- The wheel of a right-angle gear pair; it passes 750 Nm to its shaft in either direction.
- Datum: the point where the two axes cross.
- Pinion: 15 teeth, module 4.5 at the large end, left-hand spiral of 25°, face 28 mm. This wheel has 38 teeth.
- Shaft seat: 55.07 mm diameter, with a shoulder 29 mm from the datum. A spacer bears on the wheel at 82 mm.
- A 16 mm wide key stands 4 mm out of the seat.
- Another gear comes within 110 mm of this wheel's axis.
- The bearing behind the pinion comes within 90 mm of this wheel's axis, and reaches 36 mm out from the pinion's axis.
- Runs in splashed oil at 572 rpm.
- Quantity: 300 a year.

With a 55 mm bore on a 55.07 mm seat, friction can carry the torque and the key is a reserve. A 90 mm hub gives about 82 N/mm² of pressure. Over 46 mm of grip at a friction of 0.12, less the keyway, that holds about 2,000 Nm against 750.

The hub fills the whole 53 mm between shoulder and spacer. The toothed disc is only 21 mm thick behind its front face. At 173 mm over the tips, it clears the other gear by 23 mm, but the pinion's bearing by only about 3.6 mm, so the disc must not grow.

The teeth are open at both ends, so a milling cutter can run through. The keyway also runs right through, for broaching. I use 20MnCr5 and case-harden it for wear. The bore is ground afterwards, and the flanks are lapped with the pinion, so the two stay a pair.

The model, in CadQuery:

```python
"""Bevel wheel."""

import math
import cadquery as cq

HEIGHT = 200
PRESSURE_ANGLE, SHIFT = 20, 0.3  # pinions are shifted out and wheels in
BACKLASH = 0.16
BEVEL_PINION, BEVEL_WHEEL, BEVEL_MODULE, BEVEL_FACE, SPIRAL = 15, 38, 4.5, 28, 25
BEVEL_WEB_Y, HUB_Y = 29, 82
BEVEL_SEAT = 55
BEVEL_KEY_WIDTH, BEVEL_KEY_HUB = 16, 4.3
KEY_CORNER = 0.5


def outline(*corners):
    """A sketch through (u, v) corners; a third number is that corner's radius."""
    sketch = cq.Sketch().polygon([c[:2] for c in (*corners, corners[0])])
    for u, v, *radius in corners:
        if radius:
            sketch = sketch.reset().vertices(cq.selectors.NearestToPointSelector((u, v, 0))).fillet(radius[0])
    return sketch.reset()


def turned(corners):
    """The solid that (radius, z) corners sweep about z."""
    return cq.Workplane("XZ").placeSketch(outline(*corners)).revolve(360, (0, 0, 0), (0, 1, 0))


def tooth_gap(radius, width, depth, height, corner, pressure=PRESSURE_ANGLE, helix=0):
    """(radius, angle) along one side of the gap that a rack's tooth generates, from the root up. The tooth is `width`
    wide at the pitch line, reaches `depth` below it and `height` above it, and has its tip rounded by `corner`."""
    alpha, stretch = math.radians(pressure), 1 / math.cos(math.radians(helix))
    u, v = width / 2 + (corner - depth) * math.tan(alpha) - corner / math.cos(alpha), corner - depth
    rack = [(u + corner * math.cos(a), v - corner * math.sin(a), a) for a in (alpha + (math.pi / 2 - alpha) * f for f in (1, 0.5, 0.25, 0.1))]
    low = v - corner * math.sin(alpha)
    rack += [(width / 2 + h * math.tan(alpha), h, alpha) for h in (low + (height - low) * k / 7 for k in range(8))]
    side = []
    for across, h, normal in rack:
        contact = -h / math.tan(normal) / stretch  # where the normal passes through the pitch point
        side.append((math.hypot(contact, radius + h), math.atan2(contact, radius + h) + (across * stretch - contact) / radius))
    return side


def gap_wire(side, place):
    """The closed outline of a gap; place(radius, angle) gives each point."""
    left, right = [place(r, -a) for r, a in side], [place(r, a) for r, a in side]
    return cq.Wire.assembleEdges([
        cq.Edge.makeSpline(left),
        cq.Edge.makeLine(left[-1], right[-1]),
        cq.Edge.makeSpline(right[::-1]),
        cq.Edge.makeLine(right[0], left[0]),
    ])


def about_z(degrees):
    return cq.Location(cq.Vector(0, 0, 0), cq.Vector(0, 0, 1), degrees)


CONE = BEVEL_MODULE / 2 * math.hypot(BEVEL_PINION, BEVEL_WHEEL)  # from the apex to the heel


def bevel_point(teeth, distance, height):
    """(radius, z) at `distance` from the apex along the pitch cone and `height` above it, as scaled to the heel."""
    angle = math.asin(BEVEL_MODULE * teeth / 2 / CONE)
    height *= distance / CONE
    return distance * math.sin(angle) + height * math.cos(angle), height * math.sin(angle) - distance * math.cos(angle)


def bevel_tip(teeth):
    return BEVEL_MODULE * (0.85 + (SHIFT if teeth == BEVEL_PINION else -SHIFT))


def bevel_gaps(teeth, hand):
    """The gaps of a spiral bevel gear whose apex is the origin; one of them lies toward -x at mid face."""
    shift, angle = SHIFT if teeth == BEVEL_PINION else -SHIFT, math.asin(BEVEL_MODULE * teeth / 2 / CONE)
    pressure = math.atan(math.tan(math.radians(PRESSURE_ANGLE)) / math.cos(math.radians(SPIRAL)))
    radius, wind = CONE * math.tan(angle), hand * math.tan(math.radians(SPIRAL)) / math.sin(angle)
    gap = BEVEL_MODULE * (math.pi / 2 - 2 * shift * math.tan(pressure)) + BACKLASH
    side = tooth_gap(radius, gap, BEVEL_MODULE * (1.1 - shift), bevel_tip(teeth) + 1.5, 0.36 * BEVEL_MODULE, math.degrees(pressure))

    def place(r, a):  # from the back cone onto the plane that touches it, along the spiral
        (u, z), turn, reach = bevel_point(teeth, CONE, r - radius), a / math.cos(angle), math.hypot(CONE, r - radius)
        for _ in range(4):
            scale_up = CONE / (u * math.cos(turn) * math.sin(angle) - z * math.cos(angle))
            along, turn = turn, a / math.cos(angle) + wind * math.log(scale_up * reach / CONE)
        return cq.Vector(u * math.cos(along), u * math.sin(along), z) * scale_up

    middle = CONE - BEVEL_FACE / 2
    distances = [middle + (BEVEL_FACE / 2 + 4) * k / 3 for k in range(-3, 4)]
    one = cq.Solid.makeLoft([
        gap_wire(side, lambda r, a: place(r, a) * (d / CONE)).moved(about_z(math.degrees(wind * math.log(d / middle))))
        for d in distances
    ])
    return [one.moved(about_z(180 + 360 * k / teeth)) for k in range(teeth)]


def hub_keyway(width, hub, bore):
    side, top = width / 2, bore / 2 + hub
    return [(-side, -side), (top, -side, KEY_CORNER), (top, side, KEY_CORNER), (-side, side)]


def bore_outline(bore, z0, z1):
    return [(bore / 2 + 1.5, z1), (bore / 2, z1 - 1.5), (bore / 2, z0 + 1.5), (bore / 2 + 1.5, z0)]


def bevel_wheel_outline():
    tip, back, hub = bevel_tip(BEVEL_WHEEL), -BEVEL_WEB_Y - 21, 45
    rim, toe = bevel_point(BEVEL_WHEEL, CONE, -12), bevel_point(BEVEL_WHEEL, CONE - BEVEL_FACE, tip)
    return [(hub - 1.5, -HUB_Y), (hub, 1.5 - HUB_Y), (hub, back, 6), (rim[0] - 5, back), rim, bevel_point(BEVEL_WHEEL, CONE, tip), toe,
            (toe[0] - 3, -BEVEL_WEB_Y, 1), *bore_outline(BEVEL_SEAT, -HUB_Y, -BEVEL_WEB_Y)]


corners = bevel_wheel_outline()
gaps = bevel_gaps(BEVEL_WHEEL, -1)
bore = BEVEL_SEAT

keyway = (
    cq.Workplane("XY")
    .placeSketch(outline(*hub_keyway(BEVEL_KEY_WIDTH, BEVEL_KEY_HUB, bore)))
    .extrude(HEIGHT, both=True)
)

result = turned(corners).cut(cq.Workplane("XY").newObject(gaps)).cut(keyway)
```
